- Carries an encoder's glass code disc and a ring magnet on the rear end of a servo motor's shaft, at a fixed angle to the rotor.
- Datum: the shaft's shoulder, 14 mm across; z rearward.
- Shaft stub: 9.98 mm across, 6.5 long, with an M4 thread 8 deep in its end. A keyway 2.05 wide, its floor 3.6 from the axis, runs from z 2.5 to the end.
- Disc: 44 x 24 x 1 mm, front face at z 12. It is centred under a microscope, then glued.
- Ring magnet: 20 x 10 x 1.5 mm, magnetised across, facing sensors behind the disc.
- Fixed parts leave a diameter of 25 mm up to z 8.5, and 29 from there to the disc.
- Speed 3,000 r/min, both ways; 105 °C.
- Quantity: 20,000 a year.

Everything here is round and small, so the hub is turned from 6061 bar. Aluminium does not short-circuit the magnet's field, as steel would.

A 10 mm bore fits the stub. It is 7 mm deep, 0.5 more than the stub is long, so the hub always seats on the shoulder. One central M4 screw pulls it there. Its head sinks through the magnet's hole and ends 0.4 mm below the hub's rear face. A 2 mm pin, pressed into a radial hole at z 4, slides into the keyway and sets the angle.

The body is 16 mm across and widens to a 28 mm flange only at z 9.5, behind the narrow stretch between the fixed parts; in the 29 mm that they leave there, 0.5 mm stays free all round. The disc's seat lies at z 12. Its pilot is 23.8 mm for a 24 mm hole: 0.1 mm all round for centring. Aluminium outgrows the glass by only about 0.03 mm in diameter when hot. The glue is an elastic silicone, on the seat only, and the gap round the pilot stays dry: the hub can grow in it, so the disc isn't strained.

The model, in build123d:

```python
"""Encoder hub. Z runs forward here, and the shaft's shoulder lies at Z = -107: the brief's z is -107 - Z."""

import math
from build123d import *

GRIP = 0.02
LEAD_IN = 0.5
CORE_DRAFT = 3
CLEAR = {3: 3.4, 4: 4.5, 6: 6.6}
STUB_D = 10
NECK_END = -107
STUB_END = -113.5
HUB_PIN_D = 2
HUB_PIN_Z = -111
DISC_BORE = 24
DISC_T = 1
DISC_REAR = -120
DISC_PLAY = 0.2  # room to centre the tracks under a microscope before the glue sets
HUB_D, HUB_FLANGE_D, HUB_SCREW_Z = 16, 28, -116
RING_MAGNET, MAGNET_RECESS = (20, 10, 1.5), 2


def tan(degrees):
    return math.tan(math.radians(degrees))


def turned_body(profile, rounds=()):
    """A half section [(radius, z), ...] revolved about Z; rounds: (index of a corner, radius)."""
    with BuildPart(mode=Mode.PRIVATE) as body:
        with BuildSketch(Plane.XZ) as section:
            Polygon(*profile, align=None)
            for index, radius in rounds:
                fillet(section.vertices().sort_by_distance((*profile[index], 0))[0], radius)
        revolve(axis=Axis.Z)
    return body.part


def pin(d, start, end, draft=CORE_DRAFT):
    """A boss or a core pin: d across at start, tapering toward end."""
    return turned_body([(0, start), (d / 2, start), (d / 2 - abs(end - start) * tan(draft), end), (0, end)])


def hub_profile():
    """Outside of the encoder hub, from the shaft's shoulder to the disc's pilot."""
    seat, pilot = DISC_REAR + DISC_T, (DISC_BORE - DISC_PLAY) / 2
    return [(HUB_D / 2 - LEAD_IN, NECK_END), (HUB_D / 2, NECK_END - LEAD_IN), (HUB_D / 2, HUB_SCREW_Z - 0.5), (HUB_FLANGE_D / 2, HUB_SCREW_Z - 0.5), (HUB_FLANGE_D / 2, seat), (pilot, seat), (pilot, DISC_REAR + 0.3), (pilot - 0.3, DISC_REAR)]


recess, floor = (RING_MAGNET[0] + 0.1) / 2, DISC_REAR + MAGNET_RECESS
with BuildPart() as hub:
    add(turned_body([(0, NECK_END), *hub_profile(), (recess, DISC_REAR), (recess, floor), (4, floor), (4, HUB_SCREW_Z), (0, HUB_SCREW_Z)]))
    add(turned_body([(0, NECK_END), (STUB_D / 2 + 0.3, NECK_END), (STUB_D / 2, NECK_END - 0.3), (STUB_D / 2, STUB_END - 0.5), (0, STUB_END - 0.5)]), mode=Mode.SUBTRACT)
    add(pin(CLEAR[4], NECK_END, DISC_REAR, 0), mode=Mode.SUBTRACT)
    with BuildSketch(Plane((0, 0, HUB_PIN_Z), z_dir=(1, 0, 0))):
        Circle((HUB_PIN_D - GRIP) / 2)
    extrude(amount=HUB_D, mode=Mode.SUBTRACT)

result = hub.part
```
